- Collects the dirt in a small robot vacuum and lifts out upward by hand. It should hold 150 ml.
- Datum: middle of its pocket, on the front floor; y forward.
- Pocket: 138.8 x 72.8 mm at z = 35, corners 16.4, walls tapering 1 degree. Behind y = -15.4 its floor rises to 15.1. Each end has 20 mm of finger room. Niches in its edge take the hinges and the catch: two at the rear, 11 mm wide at x = ±40, reach back to y = -42.5 and down to z = 27.3; one at the front, 32 mm wide, reaches out to y = 42.5 and down to z = 19.5.
- Dirty air: a soft throat, 63.5 x 8.5 outside, at y = 14, up to z = 3.
- Clean air: a 44 x 10 port at y = -27, under a foam ring that seals at z = 15.4.
- Filter: 134.8 x 68.8 x 1.7, underside at z = 30, with a notch 47 wide in its rear edge to y = -20.5.
- Cover: underside at z = 34.7, 1.6 mm hinge pins at x = ±40, y = -39.5, z = 35.1. Its front catch hooks under z = 23.1 at y = 38.
- Yearly need: 200,000.

ABS, injection moulded with 1.4 mm walls, gives the stepped box, its ducts and its hinge clips in one piece. The underside follows the pocket's step.

Dirty air rises through a spout to z = 26, so that dust settles round it. Its mouth flares to guide the soft throat in and then squeezes it slightly as a seal. The spout's rim sets the limit: the bin encloses about 192 ml, and some 158 ml of that lies below the rim, so the 150 ml is held. A rim at z = 21.5 would have only some 123 ml below it, 27 ml too little. The 4 mm left under the filter gives the air about 510 mm² all round, against 340 mm² in the spout's mouth.

Clean air goes down a chimney on the rear wall to the port. The filter lies on the chimney's 0.9 mm shoulder, with its notch round the collar, so it fits one way only. Five ribs carry its front edge and its ends.

A ledge at each end stands out 2 mm and leaves 18 mm for a fingertip. The hinge clips narrow to 1.35 mm above the 1.6 mm pins, and a slit lets them spring. Two ribs at the front give the catch its hold.

CAD program (CadQuery, mm):

```python
"""Dust bin. The brief's datum lies at (0, -3, 14.5) in this program."""

import math
import cadquery as cq

DRAFT, CORE_DRAFT, SHUT_DRAFT = 1, 0.6, 3  # walls; posts and cores; steel that shuts on steel
WALL, THIN = 1.6, 1.2
PLAY = 0.2
INLET_Y = 11
NECK = (61, 6)
BIN, BIN_Y, BIN_ROUND, BIN_Z, BIN_TOP = (138, 72), -3, 16, 14.5, 49.2
STEP_Y, SHELF_Z, BIN_WALL = -18, 29.9, 1.4
BIN_REAR, BIN_FRONT, BIN_PARTING_Z = BIN_Y - BIN[1] / 2, BIN_Y + BIN[1] / 2, 47
FINGER_LEDGE = (2, 24)
SPOUT_Z, SPOUT_GROW = 40.5, 1.2  # the rim is high enough for 150 ml of dust below it
AIR_PORT, AIR_PORT_Y, AIR_PORT_ROUND = (44, 10), -30, 3
FILTER_Z = 44.5
FILTER_T = 0.5
GRID_PITCH = 22
GRID_TOP = FILTER_Z + FILTER_T + THIN
COLLAR_X, COLLAR_Y, COLLAR_ROUND, COLLAR_WALL = 23.3, -23.7, 4, 1  # the chimney's mouth, which stands through a notch in the filter
HINGE_X, HINGE_Y, HINGE_Z, HINGE_PIN, HINGE_W, HINGE_SLIT_Z = 40, BIN_REAR - 3.5, 49.6, 1.6, 3, 44
CATCH_Y = BIN_FRONT + 2.2
CATCH_W = 14
CATCH_Z = 37.6


def tan(degrees):
    return math.tan(math.radians(degrees))


def rounded(size, radius, places=((0, 0),), grow=0):
    """The same rectangle at each of the places."""
    sketch = cq.Sketch().push(list(places)).rect(size[0] + 2 * grow, size[1] + 2 * grow).reset()
    if radius:
        sketch = sketch.vertices().fillet(radius + grow).reset()
    return sketch


def slot(size, at=(0, 0), grow=0):
    return cq.Sketch().push([at]).slot(size[0] - size[1], size[1] + 2 * grow).reset()


def pad(sketch, z0, z1, draft=DRAFT):
    """A sketch at height z0, extruded up or down to z1 and narrowing by the draft."""
    return cq.Workplane("XY", origin=(0, 0, z0)).placeSketch(sketch).extrude(z1 - z0, taper=draft)


def clip_slot(x, pin, neck, mouth, depth):
    """A slot that the hinge pin snaps into; the mouth lies upward."""
    waist = math.sqrt(pin**2 - neck**2) / 2
    return (
        cq.Workplane("YZ", origin=(x, HINGE_Y, HINGE_Z))
        .moveTo(-neck / 2, waist)
        .lineTo(-mouth / 2, depth)
        .lineTo(mouth / 2, depth)
        .lineTo(neck / 2, waist)
        .threePointArc((0, -pin / 2), (-neck / 2, waist))
        .close()
        .extrude(HINGE_W, both=True)
    )


def bin_form(grow, floor, shelf):
    """The stepped shape of the bin; shrunk by the wall, it is also the room inside."""
    y, far = STEP_Y - grow, BIN_Y - BIN[1]
    step = [(y, shelf), (y + shelf * tan(DRAFT), 0), (far, 0), (far, shelf)]
    return pad(rounded(BIN, BIN_ROUND, [(0, BIN_Y)], grow), BIN_TOP, floor).cut(
        cq.Workplane("YZ").polyline(step).close().extrude(BIN[0], both=True)
    )


def collar_outline(grow, back):
    """The chimney's mouth, from the bin's rear wall forward."""
    x, y, r = COLLAR_X + grow, COLLAR_Y + grow, COLLAR_ROUND + grow
    return (
        cq.Sketch()
        .push([(0, (back + y) / 2)])
        .rect(2 * x, y - back)
        .reset()
        .vertices(">Y")
        .fillet(r)
        .reset()
    )


def make_dust_bin():
    side = BIN[0] / 2
    body = bin_form(0, BIN_Z, SHELF_Z)
    body = body.cut(bin_form(-BIN_WALL, BIN_Z + BIN_WALL, SHELF_Z + BIN_WALL))

    # the tall inlet spout keeps the dust from falling back; it has a lead-in for the throat
    inlet = (0, INLET_Y)
    body = (
        body.union(pad(slot(NECK, inlet, SPOUT_GROW + BIN_WALL - 0.1), BIN_Z + BIN_WALL, SPOUT_Z, SHUT_DRAFT))
        .cut(pad(slot(NECK, inlet, SPOUT_GROW), BIN_Z, SPOUT_Z, SHUT_DRAFT))
        .cut(pad(slot(NECK, inlet, SPOUT_GROW + 1), BIN_Z, BIN_Z + 1.5, 40))
    )

    # the clean air goes down a chimney on the rear wall; the filter lies on its shoulder and round its collar, and so fits one way only
    chimney_back = BIN_REAR + BIN_WALL + (BIN_TOP - GRID_TOP) * tan(DRAFT)
    body = (
        body.union(pad(collar_outline(1, BIN_REAR + 0.8), SHELF_Z + BIN_WALL, FILTER_Z, CORE_DRAFT))
        .union(pad(collar_outline(0, BIN_REAR + 0.8), FILTER_Z, GRID_TOP, 0))
        .cut(pad(collar_outline(-COLLAR_WALL, chimney_back), GRID_TOP, SHELF_Z + BIN_WALL))
        .cut(pad(rounded(AIR_PORT, AIR_PORT_ROUND, [(0, AIR_PORT_Y)]), SHELF_Z, SHELF_Z + BIN_WALL, 0))
    )

    # ribs that carry the filter
    front_ribs = [(x, BIN_FRONT - 2.6) for x in (-2 * GRID_PITCH, 0, 2 * GRID_PITCH)]
    side_ribs = [(way * (side - 2.6), BIN_Y) for way in (-1, 1)]
    body = body.union(pad(rounded((2, 3.2), 0, front_ribs), BIN_Z + BIN_WALL, FILTER_Z, CORE_DRAFT))
    body = body.union(pad(rounded((3.2, 2), 0, side_ribs), BIN_Z + BIN_WALL, FILTER_Z, CORE_DRAFT))

    # a ledge at each end, for a fingertip to hook under
    for way in (-1, 1):
        at = (way * (side + (FINGER_LEDGE[0] - 1) / 2), BIN_Y)
        ledge = rounded((FINGER_LEDGE[0] + 1, FINGER_LEDGE[1]), 0.8, [at])
        body = body.union(pad(ledge, BIN_PARTING_Z, BIN_PARTING_Z + BIN_WALL, 0))

    # two ribs that the cover's catch hooks under
    catch_ribs = [(way * CATCH_W / 4, CATCH_Y - 1.5) for way in (-1, 1)]
    body = body.union(pad(rounded((BIN_WALL, 3), 0, catch_ribs), BIN_PARTING_Z, CATCH_Z, CORE_DRAFT))

    # two hinge clips, slit so that they spring
    y0, y1 = HINGE_Y - 2, BIN_REAR + 0.8
    lug = [
        (BIN_REAR + 0.6, BIN_PARTING_Z),
        (BIN_REAR + 0.6, 48.4),
        (HINGE_Y + 2, 48.4),
        (HINGE_Y + 1.8, HINGE_Z + 1.1),
        (HINGE_Y - 1.8, HINGE_Z + 1.1),
        (HINGE_Y - 2, BIN_PARTING_Z),
    ]
    for x in (-HINGE_X, HINGE_X):
        root = rounded((HINGE_W, y1 - y0), 0, [(x, (y0 + y1) / 2)])
        slit = rounded((2 * HINGE_W, THIN), 0, [(x, HINGE_Y)])
        body = (
            body.union(pad(root, BIN_PARTING_Z, HINGE_SLIT_Z - WALL, SHUT_DRAFT))
            .union(cq.Workplane("YZ", origin=(x, 0, 0)).polyline(lug).close().extrude(HINGE_W / 2, both=True))
            .cut(clip_slot(x, HINGE_PIN + PLAY, HINGE_PIN - 0.25, HINGE_PIN, 1.1))
            .cut(pad(slit, HINGE_Z, HINGE_SLIT_Z, CORE_DRAFT))
        )
    return body


result = make_dust_bin()
```
